- Upright that holds the two vertical guide rails of a sprung drive wheel in a warehouse robot.
- Datum: the wheel's axle line at mid travel; heights go up from it, widths fore and aft of it.
- Below: base plate, top at 31 mm. Four M6 screws come up at ±43 and ±69; two 5 mm dowels at ±56 stand 10 mm proud.
- Above: bridge plate, underside at 141 mm, with M6 screws at ±68.
- Rails: 15 mm wide, 100 long, centred at ±55 and 85 mm up, tapped M5 from behind at 60 mm pitch. They must be parallel and square to the base.
- Screws and dowels lie 4.5 mm inboard of the rails' mounting face; a motor stands 14 mm inboard of it.
- A 59.5 mm round reducer passes through on the axle line and moves 10 mm up and down.
- Load: 15 N m tilting the wheel, and 113 N at the floor, fore and aft or sideways, 75 mm below the datum.
- 400 a year, indoors.

What matters here is squareness: two rails parallel to each other and upright on the base. I use 12 mm 6061-T6 plate, which leaves 3 mm each side of an M6 thread in its edge and 3.5 mm to the motor. The blank is laser-cut with stock on foot and head. The rail seats are milled first, then both edges square to them.

Each seat is 1.5 mm deep and 15.3 mm wide. The rail is pushed against the inner shoulder, so the 0.3 mm of play lies outside and does not affect parallelism.

At the foot one dowel is to enter a reamed 5.03 mm hole and the other a 7 mm slot along the plate, so a small error in spacing cannot jam them. The hole is at -56 mm and the slot at +56 mm. The threads are 13 mm deep.

The reducer rises to 39.75 mm. The arch over it reaches 45 mm and is 66 mm wide, leaving 5 mm above and about 12 mm at each side. A 64 × 70 mm window lies between the rails.

The model, in FreeCAD:

```python
"""Drive plate, lying flat: x is the height above the axle line, y runs fore and aft, and z goes outward from the face on the motor's side."""

import FreeCAD as App
import Part
from FreeCAD import Vector

SIDES = (-1, 1)
UP = Vector(0, 0, 1)
PITCH = {3: 0.5, 4: 0.7, 5: 0.8, 6: 1, 8: 1.25, 12: 1.75}
CLEAR = {3: 3.4, 4: 4.5, 5: 5.5, 6: 6.6, 8: 9, 12: 13}
BASE_Z, BASE_T = 100, 6
BASE_TOP = BASE_Z + BASE_T
WHEEL_D = 150
AXLE_Z = WHEEL_D / 2
TRAVEL = 10
MOTOR_W = 60
THICK = 12
DRIVE_PLATE_Y = 78
FOOT_SCREW_Y, DOWEL_Y, BRIDGE_SCREW_Y = (-69, -43, 43, 69), 56, 68
RAIL_Y = 55
RAIL_UP = 85
RAIL_L = 100
RAIL_PITCH = 60
RAIL_W, RAIL_SEAT_PLAY, RAIL_SEAT_DEPTH = 15, 0.3, 1.5
RAIL_SEAT_W, RAIL_SEAT_Y = RAIL_W + RAIL_SEAT_PLAY, RAIL_Y + RAIL_SEAT_PLAY / 2
DOWEL_FIT, DOWEL_DEPTH, DOWEL_SLOT_L = 5.03, 11, 7
WING_HIGH = 116
BUFFER = 15
BRIDGE_Z = AXLE_Z + WING_HIGH + TRAVEL + BUFFER


def block(w, length, z0, z1, r=0, at=(0, 0)):
    solid = Part.makeBox(w, length, z1 - z0, Vector(at[0] - w / 2, at[1] - length / 2, z0))
    if r:
        upright = [e for e in solid.Edges if e.BoundBox.XLength < 0.01 and e.BoundBox.YLength < 0.01]
        solid = solid.makeFillet(r, upright)
    return solid


def bored(places, into, d, depth, tap=False, sink=None, blind=False):
    """A set of like holes, each going in at its place. A blind hole is drilled five pitches past its thread, or 1 mm past the reamer."""
    tools = []
    for at in places:
        tools.append(Part.makeCylinder(d / 2, depth, at, into))
        if sink:
            tools.append(Part.makeCone(sink / 2, d / 2, (sink - d) / 2, at, into))
        if blind:
            drill = round(d - PITCH[d], 1) if tap else round(d - 0.2, 1)
            drill_depth = depth + (5 * PITCH[d] if tap else 1)
            tools.append(Part.makeCylinder(drill / 2, drill_depth, at, into))
            tools.append(Part.makeCone(drill / 2, 0, 0.3 * drill, at + into * drill_depth, into))
    return tools


RAIL_SCREWS = [Vector(RAIL_UP + i * RAIL_PITCH / 2, j * RAIL_Y, THICK) for i in SIDES for j in SIDES]
DRIVE_PLATE_FOOT, DRIVE_PLATE_HEAD = BASE_TOP - AXLE_Z, BRIDGE_Z - AXLE_Z


def on_plate_edge(way, ys):
    return [Vector(DRIVE_PLATE_HEAD if way > 0 else DRIVE_PLATE_FOOT, y, THICK / 2) for y in ys]


def threads_drive_plate():
    foot = bored(on_plate_edge(-1, FOOT_SCREW_Y), Vector(1, 0, 0), 6, 13, tap=True, blind=True)
    head = bored(on_plate_edge(1, (-BRIDGE_SCREW_Y, BRIDGE_SCREW_Y)), Vector(-1, 0, 0), 6, 13, tap=True, blind=True)
    return foot + head


def dowel_hole():
    return bored(on_plate_edge(-1, [-DOWEL_Y]), Vector(1, 0, 0), DOWEL_FIT, DOWEL_DEPTH, sink=6, blind=True)


def dowel_slot():
    r = DOWEL_FIT / 2
    half = DOWEL_SLOT_L / 2 - r
    centre = on_plate_edge(-1, [DOWEL_Y])[0]
    a = centre + Vector(0, -half, -r)
    b = centre + Vector(0, half, -r)
    c = centre + Vector(0, half, r)
    d = centre + Vector(0, -half, r)
    outline = Part.Wire([
        Part.LineSegment(a, b).toShape(),
        Part.Arc(b, centre + Vector(0, half + r, 0), c).toShape(),
        Part.LineSegment(c, d).toShape(),
        Part.Arc(d, centre + Vector(0, -half - r, 0), a).toShape(),
    ])
    return Part.Face(outline).extrude(Vector(DOWEL_DEPTH, 0, 0))


def blank_drive_plate():
    blank = block(DRIVE_PLATE_HEAD - DRIVE_PLATE_FOOT, 2 * DRIVE_PLATE_Y, 0, THICK,
                  at=((DRIVE_PLATE_FOOT + DRIVE_PLATE_HEAD) / 2, 0))
    blank = blank.cut(block(MOTOR_W + 2 * TRAVEL + 10, MOTOR_W + 6, 0, THICK, r=10))  # arch over the reducer
    return blank.cut(block(64, 70, 0, THICK, r=10, at=(RAIL_UP + 8, 0)))


plate = blank_drive_plate()  # foot and head are milled square to the rail seats
for s in SIDES:  # each rail is set against the inner shoulder of its seat, which holds both parallel; the play lies outside
    plate = plate.cut(block(RAIL_L + 20, RAIL_SEAT_W, THICK - RAIL_SEAT_DEPTH, THICK, at=(RAIL_UP, s * RAIL_SEAT_Y)))
plate = plate.cut(dowel_slot())
for tool in bored(RAIL_SCREWS, -UP, CLEAR[5], THICK) + threads_drive_plate() + dowel_hole():
    plate = plate.cut(tool)

result = plate.removeSplitter()
Part.show(result)
```
